One sheet of the 174 mm stator stack of an eight-pole servo motor is wanted; the stack carries the alternating flux and reacts 140 Nm. The housing, bored to 178.0 mm, is shrunk on it hot and must keep its grip at 100 °C. The rotor inside is 111.9 mm across and puts about 0.86 T into the gap at up to 133 Hz. The winding has 36 coils, two coil sides to a slot, which makes ten conductors a slot, each a single 2.4 mm wire, drawn in from the bore with 0.25 mm film round them. A 6 mm rib in the stacking fixture clocks the sheets. With 348 sheets in a motor, 522,000 are needed a year.

At half a million sheets a year a progressive die is the obvious tool. The steel is M400-50A, 0.5 mm thick, with an insulating coat that keeps eddy currents within each sheet at 133 Hz.

The outside is 178.3 mm, for 0.3 mm of shrink in the housing. The 113 mm bore leaves 0.55 mm of air to the rotor.

The 36 slots leave parallel teeth 4.6 mm wide. Each tooth gathers the flux of a 9.9 mm pitch, so it works at 0.86 × 9.9 / 4.6 = 1.85 T. That is high, but wider teeth would take copper space. The slots have round bottoms, and 11.5 mm of yoke remains behind them. Their mouths are 3 mm, wide enough to draw the 2.4 mm wires in one by one, with 0.6 mm to spare.

The index groove is 6 mm wide and about 1.5 mm deep. It lies behind a tooth, where the yoke has metal to spare.

The model, in CadQuery:

```python
"""Stator lamination."""

import math
import cadquery as cq

BORE_R = 89
SHEET = 0.5
SHRINK = 0.3  # the housing goes on at 160 C; 0.14 of the fit is left at 100 C, and it would let go at 168 C
STATOR_R, STATOR_BORE_R = BORE_R + SHRINK / 2, 56.5
INDEX_W, INDEX_R = 6, 87.6  # a groove that clocks the sheets in the stacking fixture, and the stator while the housing goes on
SLOTS = 36
FIRST_COIL = 95
SLOT_ANGLE = 360 / SLOTS
TOOTH_W, SLOT_MOUTH, SLOT_FROM, SLOT_CENTRE = 4.6, 3, 59.3, 73.5


def slot_flank(inset=0.0):
    """Where a slot's flank starts and ends, and the radius of its bottom; the teeth between are parallel."""
    half = math.radians(SLOT_ANGLE / 2)
    radius = SLOT_CENTRE * math.sin(half) - TOOTH_W / 2 - inset
    end = (SLOT_CENTRE - radius * math.sin(half), radius * math.cos(half))
    return (SLOT_FROM, end[1] - (end[0] - SLOT_FROM) * math.tan(half)), end, radius


def slot_face(inset=0.0):
    (a, b), (c, d), radius = slot_flank(inset)
    return (
        cq.Workplane("XY")
        .moveTo(c, d)
        .lineTo(a, b)
        .lineTo(a, -b)
        .lineTo(c, -d)
        .threePointArc((SLOT_CENTRE + radius, 0), (c, d))
        .close()
    )


mouth = cq.Workplane("XY").center(SLOT_FROM, 0).rect(3 * SLOT_MOUTH, SLOT_MOUTH).extrude(SHEET)
slot = slot_face().extrude(SHEET).union(mouth)
slots = (
    cq.Workplane("XY")
    .polarArray(0, FIRST_COIL, 360, SLOTS)
    .eachpoint(lambda loc: slot.val().moved(loc))
)
index = (
    cq.Workplane("XY")
    .center(0, -INDEX_R - INDEX_W / 2)
    .rect(INDEX_W, INDEX_W)
    .extrude(SHEET)
)

result = (
    cq.Workplane("XY")
    .circle(STATOR_R)
    .circle(STATOR_BORE_R)
    .extrude(SHEET)
    .cut(slots)
    .cut(index)
)
```
